An over-centre lever locks each folding arm of a drone. Its nose presses on a lip of the arm, and we need the springy piece between them.

Measured from the lip's seat face, at mid-height:
- The seat is 8.5 mm high, with a ledge below and an M2.5 thread at its centre.
- The nose has a radius of 3 mm and is forked: it touches from 5.1 to 9.5 mm either side of the middle. Shut, its centre is 5.3 mm out and 1.75 mm up.
- The lever pivots 14 mm out and 0.25 mm down; the nose swings upward to shut.
- A 10 mm wide hook passes over the middle.
- The piece must take up 0.2 mm of play and still pull with well over 190 N.
- Vibration must not walk the nose up off the lip.
- Fitters can't be relied on to tell its top from its bottom.
- Sun, dust and pesticide; 1,800 a year.

At its shut position the nose's surface is 2.3 mm from the seat. A pad 3 mm thick is therefore squeezed by 0.7 mm, of which play takes 0.2 mm. In TPU of 50 Shore D I expect about 680 N, to be tested. On its way the nose passes 2.07 mm from the seat, so the squeeze rises by 0.23 mm and falls again: the lever snaps past centre.

Past centre alone would let vibration work the nose upward. A ridge 0.6 mm high, with a 1.5 mm ramp, starts where the nose comes to rest and keeps it down. The lower edge has the same ridge, so the pad works either way up; the nose crosses that one as it shuts, with a squeeze of about 1 mm.

The pad is 19 mm long, as wide as the nose, and 8.5 mm high to fill the seat. The middle 10 mm has no ridges, which leaves room for the hook and the screw's head. A 2.9 mm hole takes the screw.

The ridges are all on one face, so the pad moulds in one half under a lid that forms them.

The part in build123d (millimetres):

```python
"""Latch pad. The latch's spring, of 50 Shore D. The pins' play takes 0.2 of the squeeze; the rest draws the arm to its stop with about 680 N, where its weight asks 190.
The lever's nose seats under a ridge, so that it can't ride up off the lip; both edges have one, so the pad fits either way up.
The origin is on the seat face at mid-height; z points out of the seat and y up. The constants for lip, lever and nose count from the hinge's own zero, 4 behind that point and 24.75 below it."""

from build123d import *

CUT = Mode.SUBTRACT
CLEAR = {2.5: 2.9, 3: 3.4, 4: 4.5, 5: 5.5}
LIP_TOP = 29
LEVER_AT = (18, 24.5)
HOOK_HALF = 5
NOSE_R = 3
LEVER_HALF = 9.5
PAD_X, PAD_Z, PAD_T, PAD_SQUEEZE, PAST_CENTRE = 4, 20.5, 3, 0.7, 2
PAD_RAMP, PAD_RIDGE, PAD_RIM = 1.5, 0.6, 0.3
PAD_SCREW_Z = (PAD_Z + LIP_TOP) / 2
NOSE_AT = (PAD_X + PAD_T - PAD_SQUEEZE + NOSE_R, LEVER_AT[1] + PAST_CENTRE)


def outline(points, plane=Plane.XY):
    """A face through (u, v) corners; a third number rounds that corner."""
    face = Face(Wire.make_polygon([p[:2] for p in points]))
    for u, v, radius in (p for p in points if len(p) == 3):
        face = face.fillet_2d(radius, [face.vertices().sort_by_distance((u, v, 0))[0]])
    return plane * (face if face.normal_at().Z > 0 else -face)


def block(x, y, z, radius=0, mode=Mode.ADD):
    """A box between pairs of limits, with its upright edges rounded."""
    corners = [(x[i], y[j], radius) if radius else (x[i], y[j]) for i, j in ((0, 0), (1, 0), (1, 1), (0, 1))]
    extrude(outline(corners, Plane.XY.offset(min(z))), abs(z[1] - z[0]), mode=mode)


def holes(d, places, z0, z1):
    add([Solid.make_cylinder(d / 2, abs(z1 - z0), Plane((x, y, min(z0, z1)))) for x, y in places], mode=CUT)


def both(half):
    return -half, half


edge, foot, crest = (LIP_TOP - PAD_Z) / 2, NOSE_AT[1] - PAD_SCREW_Z, PAD_T + PAD_RIDGE
half = [(edge, 0), (edge, PAD_T + PAD_RIM), (foot + PAD_RAMP, crest), (foot, PAD_T)]
with BuildPart() as p:
    extrude(outline(half + [(-y, z) for y, z in half[::-1]], Plane.YZ), LEVER_HALF, both=True)
    fillet(p.edges().filter_by(Axis.Z), 0.5)
    block(both(HOOK_HALF), both(edge), (PAD_T, crest), mode=CUT)  # room for the hook and the screw's head
    holes(CLEAR[2.5], [(0, 0)], 0, PAD_T)

result = p.part
```
